An autoclave's door is held shut by a beam of two S355 bars, each 25 mm thick and 25 mm apart, between a hinge pin and a lock bolt 480 mm to its right; the piece wanted here joins the bars at the middle and takes the thrust of the door's stud, 74 kN at the 6.3 bar the door must survive. Measured from a line through the pin's axis, parallel to the door, the bars' rear edges lie 18 mm behind, with a flat liner on them, and their front edges 35 mm in front from 200 to 280 mm along from the hinge pin, falling to 23 mm at 150 mm, 22 mm at 90 mm and 24 mm at 390 mm. The M16 x 2 stud comes in from the rear at 240 mm, is turned to set the gasket, ends 15 mm in front of the line and is locked by a 16 mm long jam screw from the front. Yearly quantity: 300.

The two bars alone are not enough. At the middle they carry 74 kN x 480 / 4 = 8.8 kN m, and at 53 mm depth that is 378 MPa, above the 345 MPa yield of S355. So the block is a third layer of the beam as well as a nut for the stud. With it the stress falls to about 340 MPa, the stud's hole already taken out.

It is 300 mm long, from 90 to 390 mm. At 150 mm from the hinge the bars alone would still see 395 MPa; at 90 mm it is 249, and they can go on by themselves.

The block is cut from 25 mm S355 plate, which fills the gap and welds readily to the bars. Its front follows their edges. Its rear stays 6 mm below theirs, which leaves a corner for the weld under the liner. The M16 thread runs right through its 47 mm, so the stud can be adjusted and the jam screw follows from the front.

The model, in OpenSCAD:

```openscad
// Centre block. A third layer of the beam, where the bending is greatest.

$fn = 96;

SPAN = 240;
BAR_GAP = 25;
WEB_HALF = 150;
WEB_BACK = 12;

BEAM_FRONT = [
    [SPAN - WEB_HALF, -22],
    [150, -23],
    [SPAN - 40, -35],
    [SPAN + 40, -35],
    [SPAN + WEB_HALF, -24]
];
WEB_DEEP = WEB_BACK - BEAM_FRONT[2][1];
STUD_HOLE = [SPAN, WEB_BACK, BAR_GAP / 2];

eps = 0.01;

module rod(d, z0, z1) {
    translate([0, 0, z0])
        cylinder(d = d, h = z1 - z0);
}

difference() {
    linear_extrude(BAR_GAP)
        polygon(concat(BEAM_FRONT, [
            [SPAN + WEB_HALF, WEB_BACK],
            [SPAN - WEB_HALF, WEB_BACK]
        ]));

    translate(STUD_HOLE)
        rotate([-90, 0, 0])
            rod(16, -WEB_DEEP - eps, eps);
}
```
